Design the body of a robot's wrist joint. Datum: the middle of the seam to the part it turns against, z into the body.

- Seam: a rubber lip rubs on the body's end face at z 2, on a 71 mm circle.
- Reducer: 56 mm pilot, 73 mm flange seated at z 13, eight M3 screws on a 65 mm circle, the first at 22.5°. It goes in from the far end, followed by a motor 58 mm across.
- Far end: a plastic cap, 82 mm outside with a 2 mm wall and a bead 0.6 mm proud round its rim, starts at z 90. Knocks on it must go into the body.
- Side port: axis at z 50, next seam 58 mm from the joint's axis. It takes a 64 mm spigot, 10 mm long, held by six radial M3 screws and a 3 mm dowel at radius 28.5. With x out of the port, the dowel lies toward y; the screws lie 7 mm from the seam, 30° either side of the dowel and every 60° on. The screws are hidden under a 10 mm rubber band.

Cables with 9 × 6 mm plugs run from port to cap beside the motor. Peak torque 28 N m. Keep it light. 600 a year.

A hollow T with thin walls would waste most of a billet, and 600 a year pays for a die. So it is gravity die cast in A356 round a sand core, then machined at its seats, end faces and port, and powder coated with these and the threads masked.

The main bore is 75 mm, 1 mm clear of the reducer's flange all round. With a 3.5 mm wall the body is 82 mm across, like the cap, whose bead stands 0.6 mm proud. Beside the 58 mm motor that leaves 8.5 mm for cables and plugs.

The reducer seats at z 13 on a solid end ring, where the M3 threads get 11 mm of length. The ring's outer face is machined flat for the rubber lip.

The side port is 76 mm across. A groove 10 mm wide and 1.5 mm deep takes the band, and leaves 4.5 mm of wall for the countersunk screws. Behind the spigot a 50 mm window lets the cables through. Left solid, the shoulder round it would be 13 mm wide and some 25 mm deep at its sides. Beside 3.5 mm walls that would be a hot spot, which can shrink porous, and dead weight. So the sand core hollows it from within, to a 3.5 mm wall and a 6 mm floor, deep enough for the dowel's 4 mm hole; that saves about 46 g.

At the far end a 3 mm high lip, 77.4 mm across, stands inside the cap's rim and takes knocks.

The model, in CadQuery:

```python
"""Small housing."""

import math
import cadquery as cq

GAP = 2  # half the width of the black seal at each seam
LEAD = 0.5  # lead-in chamfer

d, wall, nose, end, cap_wall = 82, 3.5, 10, 90, 2
port_z, port_x, port_d, spigot, grip, window, band, band_t = 50, 58, 76, 64, 10, 50, 10, 1.5
radial, radials, dowel, dowel_r = 3, 6, 3, 28.5
# reducer, size 14
pilot, seat, gear_pcd, bolt, bolts = 56, 13, 65, 3, 8

CAP_LIP = 3
PORT_FLOOR = 6  # left behind a port's spigot, for the dowel's hole
SUNK = 0.3  # countersunk heads lie this far under their face
CLEAR = 3.4  # clearance hole of the radial screws

# The T of the housing, solid
nose_top = nose - 0.5 * (nose - GAP - 1) / (d / 2 + 0.5 - port_d / 2)
skin = (
    cq.Workplane("YZ")
    .polyline([
        (0, GAP), (port_d / 2, GAP), (port_d / 2, GAP + 1),
        (d / 2, nose_top), (d / 2, end + CAP_LIP), (0, end + CAP_LIP),
    ])
    .close()
    .revolve(360, (0, 0), (0, 1))
)
port = (
    cq.Workplane("YZ", origin=(0, 0, port_z))
    .circle(port_d / 2)
    .extrude(port_x - GAP)
    .rotate((0, 0, port_z), (1, 0, port_z), 83)
)
housing = skin.union(port).edges("%BSPLINE").fillet(0.4 * wall)

# Pilot and bore
bore = d / 2 - wall
housing = housing.cut(
    cq.Workplane("YZ")
    .polyline([
        (0, 0), (pilot / 2, 0), (pilot / 2, seat - LEAD), (pilot / 2 + LEAD, seat),
        (bore, seat), (bore, end + 5), (0, end + 5),
    ])
    .close()
    .revolve(360, (0, 0), (0, 1))
)

# The cap's cone seats on this lip, so that a knock on the cap goes into the housing and not into the parts under the cap.
lip_d = d - 2 * cap_wall - 0.6
housing = housing.cut(
    cq.Workplane("XY", origin=(0, 0, end)).circle(d / 2 + 4).circle(lip_d / 2).extrude(5)
)

# The port's inside: the sand core hollows the shoulder, then the cables' way and the spigot's bore
hollow = port_d / 2 - wall
spigot_floor = port_x - GAP - grip
floor = spigot_floor - PORT_FLOOR
bend = 2
housing = housing.cut(
    cq.Workplane("XZ", origin=(0, 0, port_z))
    .moveTo(0, 0)
    .lineTo(0, hollow)
    .lineTo(floor - bend, hollow)
    .threePointArc(
        (floor - bend + bend * math.sqrt(0.5), hollow - bend + bend * math.sqrt(0.5)),
        (floor, hollow - bend),
    )
    .lineTo(floor, window / 2)
    .lineTo(spigot_floor, window / 2)
    .lineTo(spigot_floor, spigot / 2)
    .lineTo(port_x - GAP - LEAD, spigot / 2)
    .lineTo(port_x - GAP + 1, spigot / 2 + LEAD + 1)
    .lineTo(port_x - GAP + 1, 0)
    .close()
    .revolve(360, (0, 0), (1, 0))
)

# Band groove
groove_r = port_d / 2 - band_t
housing = housing.cut(
    cq.Workplane("YZ", origin=(port_x - GAP - band, 0, port_z))
    .circle(port_d / 2 + 3)
    .circle(groove_r)
    .extrude(GAP + band)
)

# The radial screws' holes, countersunk for ISO 10642
sink = 2.24 * radial + 2 * SUNK
screw = (
    cq.Workplane("XZ", origin=(port_x - GAP - band / 2, 0, port_z))
    .polyline([
        (0, groove_r + 1), (sink / 2 + 1, groove_r + 1),
        (CLEAR / 2, groove_r - (sink - CLEAR) / 2),
        (CLEAR / 2, spigot / 2 - 1), (0, spigot / 2 - 1),
    ])
    .close()
    .revolve(360, (0, 0), (0, 1))
)
for k in range(radials):
    housing = housing.cut(screw.rotate((0, 0, port_z), (1, 0, port_z), 360 * k / radials))

# The dowel's hole
housing = housing.cut(
    cq.Workplane("XY", origin=(spigot_floor, dowel_r, port_z))
    .polyline([
        (1, 0), (1, dowel / 2), (-dowel - 1, dowel / 2), (-dowel - 1 - 0.3 * dowel, 0),
    ])
    .close()
    .revolve(360, (0, 0), (1, 0))
)

# The reducer's bolts
housing = housing.cut(
    cq.Workplane("XY", origin=(0, 0, GAP - 1))
    .polarArray(gear_pcd / 2, 180 / bolts, 360, bolts)
    .circle(bolt / 2)
    .extrude(seat - GAP + 2)
)

result = housing
```
